A carbon tube carries the tail of a survey drone, and the leads to the tail run inside it. A screw crosses the same bore and must never touch them. This part keeps them apart. Distances are from the tube's front end.

- Tube: 16 mm outside, 14 mm bore.
- Screw: M3, upright through both walls, on the centreline at 12 mm. It is put in after this part and taken out whenever the tail comes off.
- On the left pass three motor leads of 2.4 mm, stacked at 2.5 mm pitch. On the right pass two servo leads of 1.8 mm.
- The tube, with this part in it, slides forward through a clamping ring that closes to 16 mm.
- The leads are pulled through during assembly and shake in flight. The part carries no other load.
- 25 a year.

The screw needs a sleeve and the leads need a wall, and one upright blade does both. It is 5.2 mm thick, with a 3.2 mm hole for the screw, which leaves 1 mm of nylon on each side. Beside it, 4.4 mm of the bore stays free at each side, enough for the 2.4 mm leads one above another.

The blade is 23 mm long and fills the bore's height to within 0.1 mm, so no lead slips over or under it. Its ends are rounded so that they do not cut the insulation.

The front 3 mm are taller and form a shoulder that stops on the tube's end. This sets the hole's distance from that end, but the blade can still turn in the bore, and 2° would already keep the screw out. So a greased M3 screw goes through the tube and the blade while the glue sets, and comes out again before the tube is fitted. The shoulder measures 15.4 mm, so it still passes the 16 mm ring.

I sinter it in PA12 with the screw's hole upright, which keeps the hole round.

CAD program (CadQuery, mm):

```python
"""Lead divider. Glued into the tail tube's mouth. The tube screw runs inside it."""

import cadquery as cq

GLUE = 0.1  # bond line
PLAY = 0.3  # between printed pieces that slide
LEAD_IN = 0.5
LOCK_SCREW_X = 437
TUBE_D = 16
TUBE_BORE = 14
TUBE_X = 425
LOCK_HOLE = 3.1
DIVIDER_X, DIVIDER_T = (-3, 20), 5.2  # from the tube's mouth

start, end = DIVIDER_X
part = (
    cq.Workplane("XY")
    .moveTo((start + end) / 2, 0)
    .slot2D(end - start, DIVIDER_T)
    .moveTo(LOCK_SCREW_X - TUBE_X, 0)
    .circle((LOCK_HOLE + GLUE) / 2)
    .extrude(TUBE_D / 2, both=True)
)

# its shoulder stops on the tube's end
r, shoulder = TUBE_BORE / 2 - GLUE, TUBE_D / 2 - PLAY
envelope = (
    cq.Workplane("XY")
    .polyline(
        [
            (start - 1, 0),
            (end + 1, 0),
            (end + 1, r - 2 * LEAD_IN),
            (end - 1, r),
            (0, r),
            (0, shoulder),
            (start - 1, shoulder),
        ]
    )
    .close()
    .revolve(360, (0, 0, 0), (1, 0, 0))
)

result = part.intersect(envelope)
```
